Inside a dispensing cell, a clear pane separates the work area from the cartridge bay. Design the member along its top edge.

It spans two steel posts, 30 mm square, with 625 mm between their facing sides. Its top and sides should run flush with theirs. The pane lies against one side and weighs 2.4 kg. Two of its M5 screws go into this member at half its height, 85 mm to the front of its middle and 260 mm to the rear. The pane is taken off when hoses are changed, and the back of the threads can't be reached.

Fitters will lean on it sideways, so take 200 N at the middle and keep the bend under 0.5 mm. It is needed 30 times a year.

Sideways bending is the only real load. A 30 x 30 x 2 mm steel tube with 4 mm corners, 625 mm long, bends 200 x 625³ / (48 x 210,000 x 27,200) = 0.18 mm even if its ends are taken as hinged. The stress is 31 N m / 1810 mm³ = 17 MPa. Aluminium would bend three times as much, which is just over the limit, and it can't be welded to the steel posts.

S235 tube in the posts' own size makes the faces flush without any fitting. It is sawn square at both ends, because the cut ends are the weld joints.

One side has two 7 mm holes, at -85 and +260 mm from the middle. They take rivet nuts for the M5 screws, which are set from the pane's side and give more thread than the 2 mm wall could. The rest of the tube stays plain. It gets its powder coat together with the frame.

The model, in FreeCAD:

```python
"""Partition top rail. x runs from its middle to the rear of the cell; the pane is on the +y side, here called BACK."""

import FreeCAD as App
import Part
from FreeCAD import Vector

BACK = Vector(0, 1, 0)
RIVET_NUTS = {5: {"hole": 7}}
DEPTH = 850
BAR = 30
BAR_WALL = 2
BAR_R = 4
GUARD_Y = (DEPTH - BAR) / 2
COLUMN_Y = -245
PARTITION_SCREWS = (-85, 260)


def rounded_bar(long, wide, high, r):
    """Solid bar along x, centred, with its long edges rounded."""
    bar = Part.makeBox(long, wide, high, Vector(-long / 2, -wide / 2, -high / 2))
    return bar.makeFillet(r, [e for e in bar.Edges if abs(e.CenterOfMass.x) < 0.001])


def tube(long, wide, high, wall, r):
    """Rectangular tube along x, centred."""
    outside = rounded_bar(long, wide, high, r)
    inside = rounded_bar(long, wide - 2 * wall, high - 2 * wall, r - wall)
    return outside.cut(inside)


between = GUARD_Y - COLUMN_Y
pane = PARTITION_SCREWS

rail = tube(between - BAR, BAR, BAR, BAR_WALL, BAR_R)
for x in pane:
    # from the hollow out through the back wall
    rail = rail.cut(Part.makeCylinder(RIVET_NUTS[5]["hole"] / 2, BAR, Vector(x, 0, 0), BACK))

result = rail
Part.show(result)
```
